This is the floor of a tall 60 kg load port, and the port rolls on it. Positions are x from the centreline and y forward from the upright port plate, which it butts against.

- Castors with M10 levelling stems, turned to set the height: x ±170, y 230 and x ±180, y 24. Their wheels trail 20 mm. Two may carry everything: 60 × 9.81/2 = 294 N each.
- Two gussets stand on top at x ±165, 12 mm thick, y 0 to 200.
- A lift motor, 40 mm square at y 60 with a lead block out to y 88, is removed downward.
- A fan duct, 85 mm wide inside, blows down between y 220 and the front.
- The cover's inside lies at x ±198.8 and y 275.8, with 39 mm corner radii. Unscrewed, it rests on our top face by studs that reach in to x ±192, at y 165 and 230.
- Two cover brackets stand at the side edges, y 125.

Cleanroom; 400 a year.

The castor stems screw straight into this plate, so it needs strong threads in little height. I choose 8 mm S235 steel, laser-cut, drilled, tapped and powder-coated. Its 6 kg also lies at the bottom of a tall port, where weight helps it stand.

The front castors' wheels can touch the floor 50 mm beyond the gussets' ends, against which they bend the plate up. There a strip 60 mm wide sees 294 × 50/(60 × 8²/6) = 23 MPa.

The plate is 394 mm wide and 271 mm deep. It clears the cover by 1.8 mm at each side, yet lies 5 mm under the cover's studs. The front corners have a 35 mm radius.

A notch 84 mm wide and 43 mm deep in the front edge lets the fan's air out. An opening of 48 × 56 mm passes the motor with its lead block, with 4 mm to spare.

Six clearance holes take M6 screws up into the gussets. M4 threads hold the cover brackets and the duct.

The part in CadQuery (millimetres):

```python
"""Base plate. Here y runs back toward the port plate, whose front face is at y = -10, so the brief's y 230 is -240; z = 0 is the top face."""

import cadquery as cq

SIDES = (-1, 1)
CLEAR = {3: 3.4, 4: 4.5, 5: 5.5, 6: 6.6, 8: 9}  # ISO 273 medium
GRIP_Y = -123
LOWER_W = 400
LOWER_FRONT = -293
LOWER_T = 1.2
SIDE_SCREW_Y = -135
BASE_T = 8
FRONT_CASTORS = [(s * 170, -240) for s in SIDES]
REAR_CASTORS = [(s * 180, -34) for s in SIDES]
CASTOR_STEM = 10
PLATE_T = 10
PLATE_Y = -PLATE_T
GUSSET_X = 165
GUSSET_FOOT = [GRIP_Y - PLATE_Y + k * 60 for k in (1, 0, -1)]
GUSSET_FEET = [(s * GUSSET_X, PLATE_Y + y) for s in SIDES for y in GUSSET_FOOT]
BASE_HALF, BASE_FRONT, BASE_R, BASE_NOTCH, SERVO_WAY = LOWER_W / 2 - 3, LOWER_FRONT + 12, 35, (42, -238), (-24, 24, -32, 24, 6)
BRACKET_HOLES = [(-19, s * 15) for s in SIDES]
BALL_Y = -70
DUCT_SCREWS = [(s * 55, -262) for s in SIDES]
COVER_SCREWS = [(s * (LOWER_W / 2 - LOWER_T + x), SIDE_SCREW_Y + s * y) for s in SIDES for x, y in BRACKET_HOLES]


def block(x0, x1, y0, y1):
    """A block through the thickness of the plate."""
    return cq.Workplane("XY", origin=(x0, y0, -BASE_T)).box(x1 - x0, y1 - y0, BASE_T, centered=False)


def make_base_plate():
    notch_x, notch_y = BASE_NOTCH
    base = (
        block(-BASE_HALF, BASE_HALF, BASE_FRONT, PLATE_Y)
        .edges("|Z and <Y").fillet(BASE_R)
        .edges("|Z and >Y").fillet(2)
    )

    # the fan blows out through the notch
    base = base.cut(block(-notch_x, notch_x, BASE_FRONT, notch_y))
    for y, r in ((notch_y, 6), (BASE_FRONT, 4)):
        corners = cq.selectors.BoxSelector((-notch_x - 1, y - 1, -BASE_T), (notch_x + 1, y + 1, 0))
        base = base.edges("|Z").edges(corners).fillet(r)

    # the servo comes out downward
    x0, x1, y0, y1, r = SERVO_WAY
    base = base.cut(block(x0, x1, BALL_Y + y0, BALL_Y + y1).edges("|Z").fillet(r))

    for points, d in (
        (GUSSET_FEET, CLEAR[6]),
        (FRONT_CASTORS + REAR_CASTORS, CASTOR_STEM),
        (COVER_SCREWS + DUCT_SCREWS, 4),
    ):
        base = base.faces(">Z").workplane(origin=(0, 0, 0)).pushPoints(points).hole(d)
    return base


result = make_base_plate()
```
